A round glass flask rests in a metal ring, and this part keeps the two apart. Take the ring's top face, on its axis, as datum.

- The flask is a sphere of 185 mm radius, centred 151 mm above the datum.
- The ring has a hollow of 188 mm radius about the same centre. It runs from 112 mm off the axis at the top face down to 88 mm.
- Below the hollow, the ring's hole narrows to 87 mm radius at its lower face, 18 mm below the datum.

Full, the flask and what hangs from it weigh 300 N. The part must stay in place when the flask is lifted out, and come off for washing. It meets water, ethanol and 5 to 80 °C. We build 500 filters a year with one each.

Glass on metal would touch at a few high spots, so the pad has to fill the whole 3 mm gap between the two spheres. I make it in silicone, which stands the heat and the ethanol, and compression mould it as one ring.

Both faces follow their neighbours: 188 mm radius below, 185 mm above. The flask bears on a band from about 87 to 110 mm off the axis. That is some 14,500 mm², so 300 N gives only 0.02 MPa.

To centre it without glue, the inner edge turns down into the ring's hole as a lip about 3 mm thick, which runs on to 21 mm below the datum, 3 mm past the ring's lower face. The lip centres the pad and keeps it from sliding up one side when the flask is set down off-centre. The middle stays open.

A plain lip would not hold the pad down. The ring's hole widens upward, so if the silicone clings to the glass, only the pad's own weight, some 0.7 N, would keep it from coming up with the flask. So the lip ends in a bead out to 89 mm radius under the ring's lower face. That hooks 2 mm behind the edge of the hole, and silicone still gives enough to come off the mould, and to be pressed in and pulled out for washing.

The model, in CadQuery:

```python
"""Cushion."""

from math import acos, asin, cos, degrees, radians, sin
import cadquery as cq

CROSS_RISE = 24
Z_MID = 535
Z_SPHERE = 726
SPHERE_R = 185
CRADLE_BORE_R = 88
CRADLE_H = 18
CUSHION_T = 3
BOSS_R = 16
Z_CRADLE = Z_MID + CROSS_RISE + BOSS_R


def arc(r, z, radius, start, end):
    return [(r + radius * cos(radians(t)), z + radius * sin(radians(t))) for t in (start, (start + end) / 2, end)]


DISH_R, DISH_DROP = SPHERE_R + CUSHION_T, Z_SPHERE - Z_CRADLE
DISH_LOW, DISH_HIGH = -degrees(acos(CRADLE_BORE_R / DISH_R)), -degrees(asin(DISH_DROP / DISH_R))
DISH = arc(0, DISH_DROP, DISH_R, DISH_LOW, DISH_HIGH)
CUSHION_LIP = (CRADLE_BORE_R - 1 - CUSHION_T, -CRADLE_H)  # centres it in the cradle's bore
BEAD_R, BEAD_H = CRADLE_BORE_R + 1, 3  # hooks 2 mm under the cradle, so that the flask can't lift the cushion out
SEAT = arc(0, DISH_DROP, SPHERE_R, DISH_HIGH, DISH_LOW)

result = (
    cq.Workplane("XZ")
    .moveTo(*CUSHION_LIP)
    .lineTo(CUSHION_LIP[0], -CRADLE_H - BEAD_H)
    .lineTo(BEAD_R, -CRADLE_H - BEAD_H)
    .lineTo(BEAD_R, -CRADLE_H)
    .lineTo(CRADLE_BORE_R - 1, -CRADLE_H)
    .lineTo(*DISH[0])
    .threePointArc(DISH[1], DISH[2])
    .lineTo(*SEAT[0])
    .threePointArc(SEAT[1], SEAT[2])
    .close()
    .revolve(360, (0, 0, 0), (0, 1, 0))
)
```
